The electrical cabinet hangs on the front wall of the robot's column, and its fan blows out through the back. Design the piece that holds it 60 mm off the wall at each of four points, 210 mm apart across and 360 mm apart in height. The wall is 10 mm steel plate. Behind it a sliding casing passes with a gap of 7.3 mm, so nothing may stand far into the column. The cabinet's back is 5 mm thick, has 9 mm holes and is fixed from inside the cabinet with M8 × 16 screws. Cabinet and contents weigh about 25 kg, with the centre of mass 170 mm in front of the back. We need 40 a year.

Cap screws through the wall are out: an M8 head is 8 mm high and the casing passes at 7.3 mm. A hexagon head of 5.3 mm or a countersunk one would clear, but with the casing in place nobody could tighten the upper pair, and a bolt that worked loose would rub on the casing. So the spacer is welded to the wall's outer face, and only its free end has a thread.

It is 25 mm bright bar in S235, faced to 60 mm. The bar's own surface serves as it is, so the lathe only cuts the ends and the hole. The M8 thread is 18 mm deep; the screw uses 11 mm after the cabinet's back.

The cabinet's 245 N act 230 mm from the wall. Over 360 mm of height that pulls the upper pair with 157 N, or about 80 N each. Bending from the weight adds only 2 to 3 MPa. The diameter is there for a broad seat round the thread and a decent weld.

The part in FreeCAD (millimetres):

```python
"""Cabinet spacer."""

import FreeCAD as App
import Part
from FreeCAD import Vector

CAB_GAP = 60

# M8 blind tapped hole
d = 8
pitch = 1.25
drill = 6.8
depth = 18
deep = depth + 2.5 * pitch
tip = 0.3 * drill

body = Part.makeCylinder(25 / 2, CAB_GAP)
top_edge = [e for e in body.Edges if e.CenterOfMass.z > CAB_GAP - 0.01]
body = body.makeChamfer(0.5, top_edge)

body = body.cut(Part.makeCylinder(drill / 2, deep, Vector(0, 0, CAB_GAP - deep)))
body = body.cut(Part.makeCone(0, drill / 2, tip, Vector(0, 0, CAB_GAP - deep - tip)))
body = body.cut(Part.makeCylinder(d / 2, depth, Vector(0, 0, CAB_GAP - depth)))

result = body.removeSplitter()
Part.show(result)
```
